Keep a pool robot's motors and electronics dry at 3 m depth (0.03 N/mm²). Datum: x from the centre plane, y rearward, z up from the floor; mm.

- Two gear motors lie along x at y 204.8, z 109.4, faces at x ±111, 8 mm shafts outward.
- A pump motor, 42 × 60, hangs at (0, 225) from z 193, 6 mm shaft up.
- All have 12 mm pilots and M3 on a 31 circle. Each shaft takes two 16 × 5 lip seals.
- A flat cover on a 3 mm O-ring closes the box at z 68. Both are screwed to posts at (±120, 176) and (±120, 256.5).
- On top: M16 sockets at (31, 199.5) and (±66, 233.5), M3 electrodes at (±62, 205), a propeller duct on z 212 at (±44, 225).
- Hold a 6 mm lead at (106, 178.5, 157) and 5 mm leads at (±80, 214, 166).

Room: y 166 to 265 at the foot. The filter basket in front leans back to y 170 at z 157. 20,000 a year.

One deep PC-ABS moulding, open below, leaves a single long joint to seal. The material is tough and keeps its shape round the seals.

Walls are 4 thick. The top spans about 63 between them, so the water bends it with 0.03 × 63²/8 ÷ (4²/6) = 6 N/mm² away from the holes. Five ribs each stiffen the front and rear walls. The pump motor stands up into a round turret with a cove at its foot.

The seal bores are 16 across, with a 20° lead-in, and hold both seals in line with the motor's pilot. A flange 10 wide carries the O-ring's groove. At 2.35 deep, it squeezes the 3 mm cord by 22 %. Fourteen blind screw holes lie outside the groove, so none of these screws opens a way in. The motors' screws do pass through the wall and need sealing heads.

Two posts carry the duct. Three forks grip the leads: each eye has the lead's diameter, and its throat is 0.4 narrower, so a lead is pressed in from above and stays.

The model, in FreeCAD:

```python
"""Motor box."""

import math
import FreeCAD as App
import Part
from FreeCAD import Vector

DRAFT, FINE = 1, 0.6  # walls, holes
SIDES = (1, -1)  # left, right
TOWER_D = 11
PILOT = {4.2: 3.35, 3.5: 2.8, 2.9: 2.3}  # for thread-forming screws
CLEAR = {4.2: 4.6, 3.5: 3.9, 2.9: 3.2, 3: 3.2}
REAR = (228, 70)
MODULE = 1.25
GEAR_TEETH = 56
PINION_TEETH = 17
MESH_ANGLE = 120.5
CENTRES = MODULE * (GEAR_TEETH + PINION_TEETH) / 2 + 0.15  # room for the moulding's scatter
MOTOR = (REAR[0] + CENTRES * math.cos(math.radians(MESH_ANGLE)), REAR[1] + CENTRES * math.sin(math.radians(MESH_ANGLE)))
MOTOR_X = 111
MOTOR_RING, MOTOR_PILOT = 31, 12  # 37 mm gearhead face: M3 on a 31 circle
SEAL_OD = 16
SEAL_W = 5
SEAL_LEAD = 0.8
SEAL_SEAT = 2 * SEAL_W + SEAL_LEAD  # two seals on each shaft, with grease between them
BOX_HALF, BOX_Y, BOX_Z, BOX_R, BOX_WALL = 116.5, (179.5, 253), (68, 153), 9, 4
BOX_FLANGE, BOX_FLANGE_T, BOX_SEAT_X = 10, 4.5, 117
BOX_RIBS = (-76, -38, 0, 38, 76)
BOX_MOUNTS = [(s * 120, y) for s in SIDES for y in (BOX_Y[0] - 3.5, BOX_Y[1] + 3.5)]
BOX_SCREWS = [(x, y) for x in (-95, -57, -19, 19, 57, 95) for y in (BOX_Y[0] - 6.2, BOX_Y[1] + 6.2)] + [(s * (BOX_HALF + 6.2), 231) for s in SIDES]
CORD_GROOVE = (3.9, 2.35)
PUMP_Y = 225
PUMP_Z = 193
PUMP_D = 42
DUCT_Z = 212
DUCT_POST_X = 44
SOCKET_AT, LEAD_SOCKET_AT, ELECTRODE_AT = (31, 199.5), (66, 233.5), (62, 205)  # each nut has 14 to the wall, for a 19 mm socket
BATTERY_LEAD_D, SLACK_LEAD_D = 6, 5
BATTERY_FORK, SLACK_FORK = (106, BOX_Y[0] - 1, BOX_Z[1] + 4), (80, 214, BOX_Z[1] + 13)  # where the leads are clipped to the box
FORK_T, FORK_PRONG, FORK_LIP = 2, 2, 0.2


def polar(r, angle):
    return r * math.cos(math.radians(angle)), r * math.sin(math.radians(angle))


def lean(height, angle=DRAFT):
    return abs(height) * math.tan(math.radians(angle))


def both(x, y):
    return [(s * x, y) for s in SIDES]


def outline(points):
    """A closed polygon."""
    return Part.makePolygon(points + points[:1])


def plan(half, front, rear, r, z):
    """A rounded outline at the height z, symmetric about x = 0."""
    fore = Vector(half - r, front + r, z)
    aft = Vector(half - r, rear - r, z)
    right = [fore + Vector(*polar(r, a), 0) for a in (-90, -45, 0)] + [aft + Vector(*polar(r, a), 0) for a in (0, 45, 90)]
    p = right + [Vector(-v.x, v.y, v.z) for v in reversed(right)]
    edges = []
    for k in (0, 3, 6, 9):
        edges.append(Part.Arc(*p[k:k + 3]).toShape())
        edges.append(Part.LineSegment(p[k + 2], p[(k + 3) % 12]).toShape())
    return Part.Wire(edges)


def peg(x, y, d, root, tip, draft=DRAFT):
    """A boss or a cored hole along z: d across at its tip, wider toward its root."""
    base, way = Vector(x, y, root), Vector(0, 0, 1 if tip > root else -1)
    if not draft:
        return Part.makeCylinder(d / 2, abs(tip - root), base, way)
    return Part.makeCone(d / 2 + lean(tip - root, draft), d / 2, abs(tip - root), base, way)


def pilot(x, y, screw, mouth, floor):
    return peg(x, y, PILOT[screw] - 2 * lean(floor - mouth, FINE), mouth, floor, FINE)


def clearance(x, y, screw, root, tip):
    return peg(x, y, CLEAR[screw], root, tip, FINE)


def block(half, front, rear, root, tip, draft=DRAFT):
    """A rib, pad or pocket along z: these sizes at its tip, larger toward its root."""
    def ring(z, g):
        return outline([Vector(-half - g, front - g, z), Vector(half + g, front - g, z), Vector(half + g, rear + g, z), Vector(-half - g, rear + g, z)])
    return Part.makeLoft([ring(root, lean(tip - root, draft)), ring(tip, 0)], True, True)


def crowned(solid, top, radius):
    """A pad or pocket with the edges round its top rounded."""
    return solid.makeFillet(radius, [e for e in solid.Edges if abs(e.CenterOfMass.z - top) < 1e-3])


def rod(y, z, d, root, tip, draft=0):
    """Like peg, along x."""
    return peg(y, z, d, root, tip, draft).rotated(Vector(0, 0, 0), Vector(1, 1, 1), 120)


def box_plan(grow, z, r=None):
    return plan(BOX_HALF + grow, BOX_Y[0] - grow, BOX_Y[1] + grow, r or BOX_R + grow, z)


def box_form(wall=0):
    foot, top = BOX_Z[0], BOX_Z[1] - wall
    form = Part.makeLoft([box_plan(-wall, foot), box_plan(-wall - lean(top - foot), top)], True, True)
    form = crowned(form, top, 2 if wall else 4)
    turret = PUMP_Z + BOX_WALL - wall
    form = form.fuse(peg(0, PUMP_Y, PUMP_D + 2 + 2 * (BOX_WALL - wall), top - 5, turret, FINE)).removeSplitter()
    if wall:  # two flat lands for each gear motor
        form = crowned(form, turret, 0.9)
        for s in SIDES:
            side = [(MOTOR_X + 3, MOTOR[1] - 14), (MOTOR_X, MOTOR[1] - 14), (MOTOR_X, MOTOR[1] + 14), (MOTOR_X - 0.4, top + 1), (MOTOR_X + 3, top + 1)]
            for y, _ in motor_screws()[:2]:
                land = Part.Face(outline([Vector(s * x, MOTOR[0] + y - 2.5, z) for x, z in side]))
                form = form.cut(land.extrude(Vector(0, 5, 0)))
    return form


def motor_screws():
    return [polar(MOTOR_RING / 2, 45 + 90 * k) for k in range(4)]


def seal_bore(base, way):
    """The seat of two shaft seals, with a 20 degree lead-in."""
    r = SEAL_OD / 2
    seat = Part.makeCylinder(r, 2 * SEAL_W, base, way)
    return seat.fuse(Part.makeCone(r, r + lean(SEAL_LEAD, 20), SEAL_LEAD, base + way * (2 * SEAL_W), way))


def lead_fork(d, foot, z):
    """A rib with an eye at the height z, for a lead that runs along y. The lead is pressed in from above, past two lips."""
    top, throat = z + d / 2 + 2, d / 2 - FORK_LIP
    fork = block(d / 2 + FORK_PRONG, -FORK_T / 2, FORK_T / 2, foot, top, FINE)
    front, length = -2 * FORK_T, 4 * FORK_T
    eye = Part.makeCylinder(d / 2, length, Vector(0, front, z), Vector(0, 1, 0))
    slot = Part.makeBox(2 * throat, length, d, Vector(-throat, front, z))
    funnel = both(throat, z + d / 3)[::-1] + both(d / 2 + FORK_PRONG / 2, top)
    funnel = Part.Face(outline([Vector(x, front, h) for x, h in funnel])).extrude(Vector(0, length, 0))
    return fork.cut([eye, slot, funnel])


BOX_SOCKETS = [SOCKET_AT, *both(*LEAD_SOCKET_AT)]  # battery, button, charger

foot, top = BOX_Z
turret, flange = PUMP_Z + BOX_WALL, foot + BOX_FLANGE_T
box = box_form()
g = lean(BOX_FLANGE_T)
box = box.fuse(Part.makeLoft([box_plan(BOX_FLANGE, foot, 10), box_plan(BOX_FLANGE - g, flange, 10 - g)], True, True)).removeSplitter()
inner = []
for e in box.Edges:
    c = e.CenterOfMass
    if abs(c.z - flange) < 1e-3 and abs(c.x) < BOX_HALF + 1 and BOX_Y[0] - 1 < c.y < BOX_Y[1] + 1:
        inner.append(e)
box = box.makeFillet(2, inner)
r = PUMP_D / 2 + 1 + BOX_WALL + lean(turret - top, FINE)  # a cove round the turret's foot, as far as the flat top reaches
low, high = Vector(r + 2.4, 0, top - 0.1), Vector(r - 0.2, 0, top + 2.4)
cove = Part.Arc(low, Vector(r + 0.6, 0, top + 0.6), high).toShape()
cove = Part.Face(Part.Wire([cove, *Part.makePolygon([high, Vector(r - 0.2, 0, top - 0.1), low]).Edges]))
cove = cove.revolve(Vector(0, 0, 0), Vector(0, 0, 1), 280)
box = box.fuse(cove.rotated(Vector(0, 0, 0), Vector(0, 0, 1), 130).translated(Vector(0, PUMP_Y, 0)))
box = box.fuse([peg(x, y, 6.6, flange - 1, foot + 13) for x, y in BOX_SCREWS])
for y, way in zip(BOX_Y, (-1, 1)):  # ribs against the water's pressure
    rings = [(flange - 1, 1.5, 6), (top - 12, 0.75, 0.5)]
    ribs = []
    for x in BOX_RIBS:
        ribs.append(Part.makeLoft([outline([Vector(x - t, y - 2.5 * way, z), Vector(x + t, y - 2.5 * way, z), Vector(x + t, y + h * way, z), Vector(x - t, y + h * way, z)]) for z, t, h in rings], True, True))
    box = box.fuse(ribs)
# seal housings, seats for the motors' screws, posts for the duct
for s in SIDES:
    box = box.fuse([rod(*MOTOR, SEAL_OD + 6, s * (MOTOR_X + 2), s * (BOX_SEAT_X + SEAL_SEAT), DRAFT), *[rod(MOTOR[0] + y, MOTOR[1] + z, 7, s * (MOTOR_X + 2), s * BOX_SEAT_X) for y, z in motor_screws()]])
box = box.fuse([peg(0, PUMP_Y, SEAL_OD + 6, turret - 1, turret + SEAL_SEAT), *[peg(x, y, TOWER_D, top - 1, DUCT_Z) for x, y in both(DUCT_POST_X, PUMP_Y)]])
# forks that keep the battery lead out of the basket's way, and the two slack leads away from the impeller
fork = lead_fork(BATTERY_LEAD_D, flange - 1, BATTERY_FORK[2]).rotated(Vector(0, 0, 0), Vector(0, 0, 1), 90)
box = box.fuse(fork.translated(Vector(*BATTERY_FORK[:2], 0)))
box = box.fuse([lead_fork(SLACK_LEAD_D, top - 1, SLACK_FORK[2]).translated(Vector(x, y, 0)) for x, y in both(*SLACK_FORK[:2])])
box = box.cut(box_form(BOX_WALL))
for s in SIDES:
    box = box.cut([rod(*MOTOR, MOTOR_PILOT + 0.1, s * BOX_SEAT_X, s * MOTOR_X, FINE), seal_bore(Vector(s * BOX_SEAT_X, *MOTOR), Vector(s, 0, 0))])
    box = box.cut([rod(MOTOR[0] + y, MOTOR[1] + z, CLEAR[3], s * BOX_SEAT_X, s * MOTOR_X, FINE) for y, z in motor_screws()])
    box = box.cut([peg(s * DUCT_POST_X, PUMP_Y, TOWER_D - 4.6, top - BOX_WALL - 1, DUCT_Z - 14), pilot(s * DUCT_POST_X, PUMP_Y, 3.5, DUCT_Z, DUCT_Z - 11.5)])
box = box.cut([peg(0, PUMP_Y, MOTOR_PILOT + 0.1, PUMP_Z, turret, FINE), seal_bore(Vector(0, PUMP_Y, turret), Vector(0, 0, 1)), *[clearance(x, PUMP_Y + y, 3, PUMP_Z, turret) for x, y in motor_screws()]])
box = box.cut([peg(*p, d, top - BOX_WALL, top, FINE) for p, d in (*[(p, 16.2) for p in BOX_SOCKETS], *[(e, CLEAR[3]) for e in both(*ELECTRODE_AT)])])
# the O-ring's groove, and the flange's holes
width, depth = CORD_GROOVE
groove, core = [Part.Face(box_plan(grow, foot)).extrude(Vector(0, 0, depth)) for grow in (width / 2, -width / 2)]
box = box.cut(crowned(groove.cut(core), foot + depth, 0.6))
box = box.cut([pilot(x, y, 3.5, foot, foot + 11) for x, y in BOX_SCREWS] + [clearance(x, y, 4.2, foot, flange) for x, y in BOX_MOUNTS])

result = box.removeSplitter()
Part.show(result)
```
